Behind the hollow roll shaft of a welding robot, the elbow casting has an opening through which a fitter reaches the wrist's cables. It has to be shut against dust and spatter, and opened again for service.

Measured from the roll axis, with up positive:
- The opening is 30 mm wide with round ends, and runs from -37 to +15 mm.
- The flat face round it is 56 mm wide. Its top is a half circle of 28 mm radius about the axis, and it ends below at -50 mm.
- Two M4 threads lie at the axis' height, 22 mm to each side.
- A bracket stands behind the right-hand side, seen from the back. It leaves 9 mm of room off the face at the lid's lower edge, and 20 mm at the right-hand thread.
- There is no load but the part's own weight and shaking.
- 400 are made a year.

Nothing presses on this lid, so a flat 2 mm sheet of DC01 is enough. It takes up little of the 9 mm behind the face. Laser cutting needs no tool, and powder coating protects the steel.

The top follows the casting's 28 mm half circle, so no corner stands out to catch a cable. The full 56 mm width covers the opening by 13 mm on each side and leaves room for the two screws. Below, the sheet ends at -41 mm, 4 mm past the opening, and its corners are rounded to 3 mm.

The 4.5 mm holes clear M4 screws, and two are enough for so light a sheet. A socket head stands 6 mm off the face, so the bracket leaves 14 mm behind the right-hand one. A common 3 mm hex key needs about 18 mm there, so with socket heads the bracket has to come off before the lid is opened. The screws must change to M4 with hexagon heads: these stand 4.8 mm off the face, and a 7 mm open spanner, laid flat along the lid, turns them with the bracket in place. There is no gasket: the lid keeps out spatter and coarse dust, but it isn't a watertight seal.

The part in CadQuery (millimetres):

```python
"""Elbow back cover. y is up, the roll axis passes through (0, ROLL_OFFSET), and z = 0 lies on the casting's face."""

import cadquery as cq

CLEAR = {2.5: 2.9, 3: 3.4, 4: 4.5, 5: 5.5, 6: 6.6, 8: 9, 10: 11, 12: 13.5, 16: 18}
SHEET = 2
ROLL_OFFSET = 205
HUMP_SCREWS = [(-22, ROLL_OFFSET), (22, ROLL_OFFSET)]

result = (
    cq.Workplane("XY")
    .moveTo(-28, 164)
    .lineTo(28, 164)
    .lineTo(28, ROLL_OFFSET)
    .threePointArc((0, ROLL_OFFSET + 28), (-28, ROLL_OFFSET))
    .close()
    .extrude(SHEET)
    .edges("|Z")
    .edges("<Y")
    .fillet(3)
    .faces(">Z")
    .workplane(origin=(0, 0, 0))
    .pushPoints(HUMP_SCREWS)
    .hole(CLEAR[4])
)
```
